Inside a robot's hollow mast, a lift chain runs close to electric leads. Design the wall between them for the lower mast.

Datum: x from the mast's middle, y rearward, z from the floor. The mast's side walls are at x ±102 inside. The wall's rear face is y 860, from above the gearmotor's bracket at z 297 up to the mast's joint at 1,540.

It carries, on the rear:
- chain guards: M4 at x ±52, z 373, 663, 1,073 and 1,363
- an M12 limit sensor at x -16, z 338
- an energy chain's end: M4 at x 52.5, z 1,282 and 1,296, with its leads passing through at z 1,325

It also stops the carriage if the chain breaks. A hard tooth, 8 mm thick, centred on x -64.7, swings in from behind at any height above z 400. It must find a hold every 50 mm and stop 39 kg after 100 mm of fall.

150 a year.

A flat sheet, 204 x 1,240 x 3 mm in S235, fills the mast from wall to wall and is welded in. The laser cuts the outline and every opening in one go, so the long row of holds costs little.

That row is 23 slots of 11 x 35 mm at 50 mm pitch, from z 415 to 1,515. The 8 mm tooth has 1.5 mm each side. A bridge of 15 mm stays between the slots.

The fall brings 39 × 9.81 × 0.1 = 38 J. The tooth bears on 8 × 3 = 24 mm² of edge, which crushes at about 14 kN, so it gives way by some 3 mm. Mild steel is right here because it yields and softens the stop. The wall must be inspected after an arrest, and the crushing has to be tested.

3 mm is thin for M4 threads, so the ten screw holes are 5.4 mm for clinched nuts. The sensor gets a 12.5 mm hole and the leads a 16 mm hole for a grommet.

The part in CadQuery (millimetres):

```python
"""Lower partition."""

import cadquery as cq

CLINCH = {3: 4.2, 4: 5.4, 5: 6.4, 6: 8.7}  # holes for self-clinching nuts, which give thin sheet its threads
SENSOR_HOLE = 12.5
PLATE_Z, PLATE_T = 146, 20
PLATE_TOP = PLATE_Z + PLATE_T
PAWL_T = 8
MAST_W = 210
MAST_T = 3
MAST_X = MAST_W / 2
MAST_Z = 300
JOINT_Z = 1540
PARTITION_Y = 860  # its rear face
CARRIAGE_LEAD_AT = (52.5, 1325)
CARRIER_END_Z = (1260, 475)
CARRIER_SCREWS = (22, 36)
CHAIN_PITCH = 12.7
SPROCKET_Z = 250
LIFT = 1650
COMB_Z = SPROCKET_Z + 9.5 * CHAIN_PITCH
LIMIT_X = -16
LIMIT_Z = (COMB_Z - 33, COMB_Z + LIFT + 33)
GUARD_SCREW_X = 52
GUARD_L, GUARD_TABS = 698, (-145, 145)
GUARD_Z = [PLATE_TOP + (k + 0.5) * (GUARD_L + 2) + 2 for k in range(3)]
CATCH_PLAY = 0.6
LADDER_SLOT, LADDER_Z = (11, 35), range(415, 2016, 50)
TROLLEY_X = 74
TROLLEY_T = 5
SIDES = (1, -1)

INNER_X = MAST_X - MAST_T
CATCH_X = TROLLEY_T - TROLLEY_X + CATCH_PLAY / 2


def guard_screws(low, high):
    """The guards' screws between two heights."""
    return [(s * GUARD_SCREW_X, middle + z) for middle in GUARD_Z for z in GUARD_TABS for s in SIDES if low < middle + z < high]


def ladder(low, high):
    """The slots for the fall catch between two heights."""
    return (
        cq.Workplane("XZ", origin=(0, PARTITION_Y - MAST_T, 0))
        .pushPoints([(CATCH_X + PAWL_T / 2, z) for z in LADDER_Z if low < z < high])
        .rect(*LADDER_SLOT)
        .extrude(-MAST_T)
        .edges("|Y")
        .fillet(1)
    )


def carrier_screws(end):
    """The screws of the energy chain's fixed (0) or moving (1) bracket."""
    return [(CARRIAGE_LEAD_AT[0], CARRIER_END_Z[end] + z) for z in CARRIER_SCREWS]


# Keeps the chain from the wiring
wall = (
    cq.Workplane("XZ", origin=(0, PARTITION_Y - MAST_T, 0))
    .moveTo(0, (MAST_Z + JOINT_Z) / 2)
    .rect(2 * INNER_X, JOINT_Z - MAST_Z)
    .extrude(-MAST_T)
    .pushPoints([(LIMIT_X, LIMIT_Z[0])])
    .hole(SENSOR_HOLE)
    .pushPoints(guard_screws(MAST_Z, JOINT_Z) + carrier_screws(0))
    .hole(CLINCH[4])
    .cut(ladder(MAST_Z, JOINT_Z))
    .pushPoints([CARRIAGE_LEAD_AT])
    .hole(16)
)

result = wall
```
